Last gear of a rover's track drive: it turns the axle, at 357 rpm and up to 21 N m, in both directions and with shocks. It runs in grease in a closed case.

Measure from the face of the axle's inner bearing (0) outward.

- Axle: 12.02 mm seat from 1 to 11 mm, then a 16 mm collar from 11 mm on. Its keyseat is 2.5 mm deep, for a 4 × 4 × 8 key centred at 6 mm.
- Bearing: its inner ring is 17.1 mm across; the outer ring stands still.
- Mating pinion: 17 teeth, module 1, 20°, hardened, from 0.6 to 13 mm, 42.5 mm from the axle.
- The next gear on the pinion's shaft begins at 13 mm.
- The case leaves a radius of 36.5 mm.

Yearly need: 600.

The pinion and the 42.5 mm centre distance call for 68 teeth of module 1, with a tip radius of 35 mm. At 21 N m the mesh carries 618 N. On a 10 mm face the gear's roots see about 145 MPa. Hobbed and case-hardened 16MnCr5 takes that with room for shocks, and its hard flanks suit the hard pinion.

The teeth lie from 1 to 11 mm, against the axle's collar and 2 mm short of the next gear. A hub 17 mm across and 1 mm high bears on the bearing's inner ring only, so the standing ring isn't rubbed. Each tooth is thinned by 0.06 mm for backlash.

The keyway runs right through, 0.2 mm above the key. At peak torque the key alone would see 583 MPa, too much. The 0.02 mm press fit on the 12 mm bore carries about 40 N m at nominal size, and has to be tested at its loose limit.

The part in CadQuery (millimetres):

```python
"""Output gear. z = 0 is the inner face of its teeth, 1 mm outward from the bearing's face, and z points outward.

FLOOR_AT and OUTPUT_SPAN are measured from the middle of the rover; on that scale the bearing's face, level with the case's floor, is at 50.
"""

from math import acos, cos, degrees, pi, radians, sin, tan
import cadquery as cq

AXLE_D = 12
COLLAR_D = 16
LEAD_IN = 0.4
OUTPUT_MODULE = 1
OUTPUT_TEETH = 68
BACKLASH = 0.06  # of the module, on each gear
FLOOR_AT = 50
OUTPUT_SPAN = (51, 61)
OUTPUT_KEY = (4, 8, 2.5)


def polar(r, angle):
    return r * cos(radians(angle)), r * sin(radians(angle))


def gear_outline(module, teeth):
    """Involute teeth of 20 degrees, the first on +x."""
    pitch = module * teeth / 2
    base, tip, root = pitch * cos(radians(20)), pitch + module, pitch - 1.25 * module
    involute = lambda r: tan(acos(base / r)) - acos(base / r)
    half = lambda r: degrees((pi / 2 - BACKLASH) / teeth + involute(pitch) - involute(r))
    middle, step = (root + tip) / 2, 360 / teeth
    outline = cq.Workplane("XY").moveTo(*polar(root, -half(root)))
    for i in range(teeth):
        at = i * step
        outline = (
            outline
            .threePointArc(polar(middle, at - half(middle)), polar(tip, at - half(tip)))
            .threePointArc(polar(tip, at), polar(tip, at + half(tip)))
            .threePointArc(polar(middle, at + half(middle)), polar(root, at + half(root)))
            .threePointArc(polar(root, at + step / 2), polar(root, at + step - half(root)))
        )
    return outline.close()


def keyway_top(bore, key):
    return bore / 2 - key[2] + key[0] + 0.2


def width(span):
    return span[1] - span[0]


module = OUTPUT_MODULE
teeth = OUTPUT_TEETH
span = OUTPUT_SPAN
bore = AXLE_D
key = OUTPUT_KEY
hub = OUTPUT_SPAN[0] - FLOOR_AT

keyway = (
    cq.Workplane("XY", origin=(0, 0, -hub))
    .box(keyway_top(bore, key), key[0], width(span) + hub, centered=(False, True, False))
)

result = (
    gear_outline(module, teeth)
    .extrude(width(span))
    .union(cq.Workplane("XY").circle(COLLAR_D / 2 + 0.5).extrude(-hub))
    .faces(">Z")
    .workplane(origin=(0, 0, 0))
    .cskHole(bore, bore + 2 * LEAD_IN, 90)
    .cut(keyway)
)
```
